High on a wall, a toothed shoe locks the sideways swing of a manipulator. The operator stands below and must press it home or release it by hand; this part links the two.

Heights are measured down from the swing axis.
- The locked shoe's underside is at 134 mm. It must be able to drop 4 mm when released.
- A fixed block has an M12 thread from 139 to 158 mm, in line with the shoe.
- The hand knob has an M12 bush, 18 mm deep. It should hang 1.25 to 1.4 m down.
- The locked shoe pushes back with up to 5.4 kN.
- It hangs in front of a window, so it should be slim. It is wiped down often.
- Required: 60 a year.

One straight rod does the whole job: turning the knob screws it up through the block and against the shoe. Two and a half turns at 1.75 mm pitch let the shoe drop 4.4 mm. Both threads are right-handed, so the turn that releases the shoe also tends to unscrew the knob. The knob's bush is therefore set on the rod with high-strength thread locker, which holds over 20 N m on 18 mm of M12 thread; a hand puts less than 10 N m on such a knob.

Both neighbours have M12 threads, so 12 mm bar can be used at its full diameter, sawn to length and threaded at the ends. A thicker rod would need turning down and would hide more of the window. The length is 1,186 mm, which puts the lower end 1,320 mm below the axis, within the operator's reach.

The push of 5.4 kN acts only between shoe and block. On the 84 mm² of an M12 thread it gives 64 MPa. Below the block the rod carries the knob's torque, its own weight of about 1 kg and any sideways push. Stainless 304 is strong enough for the first two and stands frequent wiping without paint. For a sideways push it needs a guide: if it hangs from the block alone, about 17 N at the knob, 1.16 m below the block, brings the 9.85 mm root of the thread to its yield point of 205 MPa. A guide with a 13 mm hole just above the knob, 1,250 mm below the axis, is therefore asked of the designer of the wall fittings. It is fixed to the wall or the window's frame, with its hole 102 mm out from the wall, in line with the block's thread. A push at the knob then bends the rod on an arm of only 70 mm, and the full 12 mm bears about 500 N there. Between guide and block the rod bears about 90 N at its weakest place, enough for wiping. It is not to be used without the guide. Both ends are chamfered 0.5 mm to start the threads.

The part in CadQuery (millimetres):

```python
"""X lock rod. Its upper end is at z = 0, 134 mm below the swing axis when locked, and z points up."""

import cadquery as cq

EDGE = 0.5  # lead-in chamfer
X_KNOB = 1320
SECTOR_R = 118
SHOE_L = 16

X_ROD_L = X_KNOB - SECTOR_R - SHOE_L
d = 12
length = X_ROD_L

# the knob is set on the lower end with thread locker
result = (
    cq.Workplane("XY", origin=(0, 0, -length))
    .circle(d / 2)
    .extrude(length)
    .faces("<Z or >Z")
    .edges()
    .chamfer(EDGE)
)
```
